Up to three small tools turn side by side on one pivot in the handle of a pocket tool, and this spring part holds each of them shut and, at 180 degrees, open with about 0.2 N m. Measured from the pivot axis, it mounts under a flat back 7.79 mm above, by a 2.5 mm rivet 17 mm toward the handle's middle, between walls 7.54 mm apart; the tools' tangs are rounds of 5.29 mm radius, with a flat 4.8 mm from the axis that meets the part when shut. When open, each tang offers a notch with a 0.95 mm floor, 4.74 mm from the axis, and 45 degree flanks, on a line that leans 7 degrees toward the handle's tail, and a shoulder 1.76 mm past that line must stop against the part; it gets damp, and 100,000 a year are needed. Washers on the pivot add 0.12 N m of drag to each tool.

A single leaf spring can reach all three tangs from the rivet. It is 301 spring strip, 0.76 mm thick and 7.2 mm wide, which leaves 0.17 mm to each wall.

The tongue bends down 7 degrees, so that it lies square to the notch line. A rib across it, 0.55 mm high with a 0.95 mm crest and 45 degree flanks, drops into the notch and stays 0.1 mm off its floor, so the flanks do the holding. Turning a tool lifts the rib 0.45 mm on to the tang's round, and so off the other tangs, which only the washers' drag then holds. The tongue ends 1.7 mm past the rib, where its end stops the shoulder.

The rib is embossed and the leaf blanked and bent from hard strip. The inside bend radius is four thicknesses, to avoid cracks. It is bent 2 degrees past its seat for preload: 0.48 mm at the rib, or 24 N at about 50 N/mm. On a shut tool's flat this rises to 33 N on a lever of 1.6 mm, which with friction of 0.15 at 5 mm holds with only 0.08 N m. The washers' 0.12 N m of drag brings this to the 0.2 N m asked, with nothing to spare. The holding torque is still to be tested.

CAD program (FreeCAD, mm):

```python
"""Tail leaf, drawn upside down and as it sits on a shut or open tool; when free it is bent 2 degrees more.

The origin is at the bend, 13 mm from the pivot axis toward the handle's middle, on the face that lies
under the back. x runs toward the handle's tail, and z toward the pivot.
"""

import FreeCAD as App
import Part
from FreeCAD import Vector
from math import cos, radians, sin, tan


def polar(r, angle, about=Vector(0, 0, 0)):
    return about + Vector(r * cos(radians(angle)), 0, r * sin(radians(angle)))


COVER_T = 1.21
RIVET_HOLE = 2.6
TANG_AT = (-16, -9)
BACK = -TANG_AT[1]
LEAF_HEEL = 3.8
RIB_W = 0.95
RIB_BACK = 1.7
RIB_MARGIN = 0.7
TAIL_LEAF = dict(t=0.76, seat=BACK - COVER_T, reach=13, rivet=4, angle=7, free=2, tip=1.7, width=7.2, rib=0.55)


def rectangle(length, width, z):
    x, y = length / 2, width / 2
    return Part.makePolygon([Vector(-x, -y, z), Vector(x, -y, z), Vector(x, y, z), Vector(-x, y, z), Vector(-x, -y, z)])


def emboss(body, place, top, high, thickness):
    """Raises a flat top with 45 degree walls from the body's sheet, and sinks the same under it."""
    form = Part.makeLoft([rectangle(top[0] + 2 * high, top[1] + 2 * high, 0), rectangle(*top, high)], True)
    form.Placement = place
    down = place.Rotation.multVec(Vector(0, 0, -thickness))
    return body.fuse(form).cut(form.translated(down))


def leaf_length(leaf):
    """From the bend to the tip, along the face that presses."""
    return leaf["reach"] * cos(radians(leaf["angle"])) + (leaf["seat"] - leaf["t"]) * sin(radians(leaf["angle"])) + leaf["tip"]


def rib_length(leaf):
    return leaf["width"] - 2 * (RIB_MARGIN * leaf["t"] + leaf["rib"]) - 0.1


leaf = TAIL_LEAF

a, t, back = leaf["angle"], leaf["t"], -leaf["rivet"] - LEAF_HEEL
tip = polar(leaf_length(leaf), a, Vector(0, 0, t))
bend = Vector(-4 * t * tan(radians(a / 2)), 0, 5 * t)  # centre of both bend radii

heel_low, heel_high = Vector(back, 0, 0), Vector(back, 0, t)
outer_start, outer_end = Vector(bend.x, 0, 0), polar(5 * t, a - 90, bend)
inner_start, inner_end = polar(4 * t, a - 90, bend), Vector(bend.x, 0, t)
tip_low = polar(t, a - 90, tip)

profile = Part.Wire([
    Part.LineSegment(heel_low, outer_start).toShape(),
    Part.Arc(outer_start, polar(5 * t, a / 2 - 90, bend), outer_end).toShape(),
    Part.LineSegment(outer_end, tip_low).toShape(),
    Part.LineSegment(tip_low, tip).toShape(),
    Part.LineSegment(tip, inner_start).toShape(),
    Part.Arc(inner_start, polar(4 * t, a / 2 - 90, bend), inner_end).toShape(),
    Part.LineSegment(inner_end, heel_high).toShape(),
    Part.LineSegment(heel_high, heel_low).toShape(),
])
profile.translate(Vector(0, -leaf["width"] / 2, 0))
spring = Part.Face(profile).extrude(Vector(0, leaf["width"], 0))

rib_place = App.Placement(polar(-RIB_BACK, a, tip), App.Rotation(Vector(0, 1, 0), -a))
spring = emboss(spring, rib_place, (RIB_W, rib_length(leaf)), leaf["rib"], t)

result = spring.cut(Part.makeCylinder(RIVET_HOLE / 2, 3 * t, Vector(-leaf["rivet"], 0, -t)))
Part.show(result)
```
